Two of these turn the wiping pads of a window robot, so 100,000 a year. Suction air must pass through the middle. Radii are from the axis, heights from the glass.

Shaft: 8 mm with two flats 6 apart, from its end at 8 up to a shoulder at 20. A washer lies against the end, with a 1.5 mm rubber cushion on it. Pad ring: pushed on from below by hand, in nearly any turn position. It has a flat sealing seat at height 6, radius 53.4 to 55.5, and six pointed catches at 60°, 7.7 mm wide at most, inner faces at radius 56.8. Their barbs reach in to 55.7 and grip over an edge at height 14. Above, a felt-faced seal rubs at height 14, radius 25 to 30, and a fixed collar ends at 15.6, radius 23 to 24.6.

Torque is 1.2 N m, at most 2.5, and suction pushes up through the seat with 30 N. It works wet.

Torque on small flats and a wet, flat sealing face point to glass-filled PBT, which takes up little water. It is moulded, with a sprue on the hub.

The hub runs from 9.3 to 20 mm, so it stops on the shaft's shoulder and squeezes the cushion by 0.2 mm. At 2.5 N m the flats press on it with about 55 MPa at their edges.

A deck 1.8 mm thick, its top at 14 mm, gives the seal its track and the barbs their edge. Inside radius 22 only six spokes, 4 mm wide, cross the air's way. They run on as ribs to the rim and carry the 30 N.

The rim's end seals flat on the ring, so no diameter has to fit. Outside it stand 36 pointed ribs. The gaps are 2π x 56.5 / 36 - 1.8 = 8.1 mm, enough for a catch, and the ring never has to turn more than 5° to find one.

The model, in FreeCAD:

```python
"""Wheel."""

import math
import FreeCAD as App
import Part
from FreeCAD import Vector

RIB_DRAFT = 0.6
ROOT_R = 0.8  # in the inside corners between walls
PORT_R = 23
RING_SEAT_Z = 6
WHEEL_R, WHEEL_RIM, WHEEL_LEAD_IN, DECK_Z, DECK_T = 56.5, 2.4, 0.9, 14, 1.8
SPLINES, SPLINE_W, SPLINE_H, SPLINE_Z = 36, 1.8, 2, (6.2, 7.8, 11.5)  # pointed ribs that turn the ring: a catch goes between any two
HUB_D, HUB_Z, SPOKES, SPOKE_W, SPOKE_RIB, SPOKE_Z = 13, (9.3, 20), 6, 4, 1.5, 8
SHAFT_D = 8
SHAFT_FLATS = 6


def slope(degrees):
    return math.tan(math.radians(degrees))


def pin(at, d, z0, z1, draft=RIB_DRAFT):
    """A boss or core pin, d across at z0, that narrows toward z1."""
    base, axis, length = Vector(*at, z0), Vector(0, 0, math.copysign(1, z1 - z0)), abs(z1 - z0)
    if draft:
        return Part.makeCone(d / 2, d / 2 - length * slope(draft), length, base, axis)
    return Part.makeCylinder(d / 2, length, base, axis)


def loft(sections):
    """A ruled solid through rectangles, each given as (x0, x1, y0, y1, z)."""
    wires = []
    for x0, x1, y0, y1, z in sections:
        corners = [Vector(x0, y0, z), Vector(x1, y0, z), Vector(x1, y1, z), Vector(x0, y1, z)]
        wires.append(Part.makePolygon(corners + corners[:1]))
    return Part.makeLoft(wires, True, True)


def rib(x0, x1, y0, y1, z0, z1, draft=RIB_DRAFT):
    """A rib or pocket with these sides at z0, that narrows toward z1."""
    (x0, x1), (y0, y1), lean = sorted((x0, x1)), sorted((y0, y1)), abs(z1 - z0) * slope(draft)
    return loft([(x0 + k, x1 - k, y0 + k, y1 - k, z) for k, z in ((0, z0), (lean, z1))])


def half_section(*points):
    """A half section of (radius, z) corners, to be revolved about Z; a third number rounds a corner."""
    corners = [Vector(r, 0, z) for r, z, *_ in points]
    starts, ends, arcs = [], [], []
    for i, (corner, point) in enumerate(zip(corners, points)):
        start, end, arc = corner, corner, None
        if len(point) == 3:
            rounding = point[2]
            u = (corners[i - 1] - corner).normalize()
            v = (corners[(i + 1) % len(corners)] - corner).normalize()
            half = u.getAngle(v) / 2
            start = corner + u * (rounding / math.tan(half))
            end = corner + v * (rounding / math.tan(half))
            middle = corner + (u + v).normalize() * (rounding / math.sin(half) - rounding)
            arc = Part.Arc(start, middle, end).toShape()
        starts.append(start)
        ends.append(end)
        arcs.append(arc)
    edges = []
    for i, arc in enumerate(arcs):
        if arc:
            edges.append(arc)
        edges.append(Part.LineSegment(ends[i], starts[(i + 1) % len(starts)]).toShape())
    return Part.Face(Part.Wire(edges))


def flatted(d, across, z0, z1):
    """A round with two flats."""
    return pin((0, 0), d, z0, z1, 0).common(rib(-d, d, -across / 2, across / 2, z0, z1, 0))


def polar(shape, count, start):
    """Copies of a shape, evenly spaced about Z from the start angle."""
    return [shape.rotated(Vector(0, 0, 0), Vector(0, 0, 1), start + i * 360 / count) for i in range(count)]


under, (point, full, top), inner = DECK_Z - DECK_T, SPLINE_Z, WHEEL_R - WHEEL_RIM
levels = ((SPLINE_H - 1, 0.3, point), (SPLINE_H, SPLINE_W, full), (SPLINE_H - 0.1, SPLINE_W - 0.1, top))
spline = loft([(WHEEL_R - 1, WHEEL_R + h, -w / 2, w / 2, z) for h, w, z in levels])

# rounds each rib into the deck
foot_x, foot_y, foot_z = HUB_D / 2 - 1, SPOKE_RIB / 2 + ROOT_R - 0.02, under - ROOT_R
k = ROOT_R * math.sqrt(0.5)
a = Vector(foot_x, -foot_y, under)
b = Vector(foot_x, -foot_y + ROOT_R, foot_z)
c = Vector(foot_x, foot_y - ROOT_R, foot_z)
d = Vector(foot_x, foot_y, under)
foot = Part.Face(Part.Wire([
    Part.Arc(a, Vector(foot_x, -foot_y + k, foot_z + k), b).toShape(),
    Part.LineSegment(b, c).toShape(),
    Part.Arc(c, Vector(foot_x, foot_y - k, foot_z + k), d).toShape(),
    Part.LineSegment(d, a).toShape(),
]))
root = foot.extrude(Vector(WHEEL_R - 0.5 - HUB_D / 2, 0, 0))

wheel = half_section(
    (PORT_R - 1, under),
    (PORT_R - 1, DECK_Z),
    (WHEEL_R - 0.07, DECK_Z),
    (WHEEL_R, full),
    (WHEEL_R - WHEEL_LEAD_IN, RING_SEAT_Z),
    (inner, RING_SEAT_Z),
    (inner - 0.1, under, 0.8),
).revolve(Vector(0, 0, 0), Vector(0, 0, 1), 360)
wheel = wheel.fuse([pin((0, 0), HUB_D, under, z) for z in HUB_Z])
# air passes between the spokes, which run on as ribs
for spoke in (
    rib(HUB_D / 2 - 1, PORT_R, -SPOKE_W / 2, SPOKE_W / 2, under, DECK_Z, 0),
    rib(HUB_D / 2 - 1, WHEEL_R - 1.5, -SPOKE_RIB / 2, SPOKE_RIB / 2, under, HUB_Z[0] + 0.3),
    rib(HUB_D / 2 + 2, WHEEL_R - 1.5, -SPOKE_RIB / 2, SPOKE_RIB / 2, under, SPOKE_Z),
    root,
):
    wheel = wheel.fuse(polar(spoke, SPOKES, 30))
wheel = wheel.fuse(polar(spline, SPLINES, 180 / SPLINES))
wheel = wheel.cut(flatted(SHAFT_D + 0.1, SHAFT_FLATS + 0.1, *HUB_Z))
wheel = wheel.cut(pin((0, 0), SHAFT_FLATS + 1, HUB_Z[1], HUB_Z[1] - 0.6, 45))  # lead-in at the flats

result = wheel.removeSplitter()
Part.show(result)
```
